The fixed half of a small outrunner motor stands on a quadcopter's arm and carries a stator with a 9.64 mm bore, 5 mm high and seated 4.7 mm above the foot, and two 3 × 8 × 3 mm bearings whose outer faces lie at 0 and 10 mm. M3 screws from below reach 3 mm into the foot, on circles of 16 mm (at 45° and 225° from the outward direction) and 19 mm (at 135° and 315°), and three 1.8 mm leads leave inboard, side by side over 6.2 mm, centred 2 mm up. Coils hang down to 3.7 mm and a ring of 27.9 mm outside diameter spins with its lower edge at 3.6 mm; the base bears 6.5 N of thrust, 0.135 N m of torque and a 0.3 N m tilting moment in flips, outdoors, and 16,000 are needed a year.

Two bearings and a stator on one axis make this a turned part, in 6061-T6 for low weight and sound threads. A tube of 9.6 mm carries the stator, which rests on an 11.5 mm shoulder at 4.7 mm. The bearing seats are 7.99 mm, a light press. Between them the bore narrows to 6.6 mm, and that step keeps the outer rings 4 mm apart.

The tilting moment puts 300 N mm on the tube; where its bore is 6.6 mm, that is 300 / 67 = 4.5 MPa. Round the upper bearing, where the bore is 7.99 mm, even the whole moment would give only 300 / 45.2 = 6.6 MPa, and 6061-T6 yields at about 240 MPa. The wall there can therefore be only 0.8 mm.

The foot is 26 mm across and 3.1 mm thick, 0.5 mm below the spinning ring and 0.6 mm below the coils. That thickness holds the full 3 mm of screw. Four notches 9 mm wide are milled between the screws. One lets the leads out within the foot's height, and the others take off weight.

The part in FreeCAD (millimetres):

```python
"""Motor base."""

import math
import FreeCAD as App
import Part
from FreeCAD import Vector

MOTOR_HOLES = [(8, 45), (9.5, 135), (8, 225), (9.5, 315)]  # M3 on the standard 16 x 19 cross
BASE_D, BASE_T, BASE_NOTCH_AT, BASE_NOTCH_D = 26, 3.1, 11, 9
SEAT_D, TUBE_D, TUBE_TOP, STEP_D = 11.5, 9.6, 10, 6.6
BEARING_D = 8
BEARING_W = 3
STATOR_Z = 4.7
BEARING_PRESS = 0.01
LEAD_IN = 0.3


def polar(radius, angle):
    return (radius * math.cos(math.radians(angle)), radius * math.sin(math.radians(angle)))


MOTOR_SCREWS = [polar(*hole) for hole in MOTOR_HOLES]


def turned(corners):
    """A round piece, from the (radius, z) corners of its half section."""
    points = [Vector(r, 0, z) for r, z in corners]
    section = Part.Face(Part.makePolygon(points + points[:1]))
    return section.revolve(Vector(0, 0, 0), Vector(0, 0, 1), 360)


def base_section():
    c, bore = LEAD_IN, (BEARING_D - BEARING_PRESS) / 2
    return [(bore, c), (bore + c, 0), (BASE_D / 2 - c, 0), (BASE_D / 2, c), (BASE_D / 2, BASE_T), (SEAT_D / 2, BASE_T), (SEAT_D / 2, STATOR_Z), (TUBE_D / 2, STATOR_Z),
            (TUBE_D / 2, TUBE_TOP - 0.2), (TUBE_D / 2 - 0.2, TUBE_TOP), (bore + 0.2, TUBE_TOP), (bore, TUBE_TOP - 0.2), (bore, TUBE_TOP - BEARING_W),
            (STEP_D / 2, TUBE_TOP - BEARING_W), (STEP_D / 2, BEARING_W), (bore, BEARING_W)]


def base_notch():
    """A notch with a round inner end, open to the rim on +x."""
    r, outer = BASE_NOTCH_D / 2, BASE_NOTCH_AT + BASE_NOTCH_D
    top, bottom = Vector(BASE_NOTCH_AT, r, 0), Vector(BASE_NOTCH_AT, -r, 0)
    end = Part.Arc(top, Vector(BASE_NOTCH_AT - r, 0, 0), bottom).toShape()
    sides = Part.makePolygon([bottom, Vector(outer, -r, 0), Vector(outer, r, 0), top])
    return Part.Face(Part.Wire([end] + sides.Edges)).extrude(Vector(0, 0, BASE_T))


base = turned(base_section())
notch = base_notch()
cutters = [notch.rotated(Vector(0, 0, 0), Vector(0, 0, 1), angle) for angle in (0, 90, 180, 270)]
cutters += [Part.makeCylinder(3 / 2, BASE_T, Vector(x, y, 0)) for x, y in MOTOR_SCREWS]
base = base.cut(cutters)

result = base
Part.show(result)
```
